Under the cargo well of a 5 t carrier run four long beams, and they need ties between them. There are three gaps and two rows, so six a vehicle and 180 a year.

The flat side faces of neighbouring beams are 315.4 mm apart. A belly plate lies below and the well's floor above, with 88.9 mm between them. The beams' edges are rounded to R16. The rows are centred 355 and 865 behind the beams' front ends.

A 19 mm wall that carries a front load seat stands on the floor right above the first row. Take 13.1 kN spread over one tie as the worst case. The space is closed after welding and can't be reached again.

The height of 88.9 mm is that of a standard 3 1/2 inch square tube, so a sawn length fills the gap between belly and floor without packing. Its side walls meet the flats of the beams over 57 mm of height, where the end welds have an even seat.

Tube with a 7.9 mm wall has a section modulus of about 57,000 mm³. With 13.1 kN spread over 315 mm the moment is 516 N m, and the stress about 9 MPa. S235 is ample.

The only work is two square cuts, 315.4 apart. Each tie is welded to both beams and to the belly while these are still open from above; the floor then comes down on it. It has no holes or notches.

CAD program (build123d, mm):

```python
"""Cross member."""

from build123d import *

PLATE_T = 19.05
WIDTH = 1340
HALF = WIDTH / 2
INNER = HALF - PLATE_T
BEAM = 88.9
BEAM_WALL = 7.94
BEAM_R = 16
BEAM_PITCH = (2 * INNER - BEAM) / 3
length = BEAM_PITCH - BEAM

with BuildPart() as tube:
    with BuildSketch(Plane.YZ):
        RectangleRounded(BEAM, BEAM, BEAM_R)
        RectangleRounded(BEAM - 2 * BEAM_WALL, BEAM - 2 * BEAM_WALL, BEAM_R - BEAM_WALL, mode=Mode.SUBTRACT)
    extrude(amount=length)

result = tube.part
```
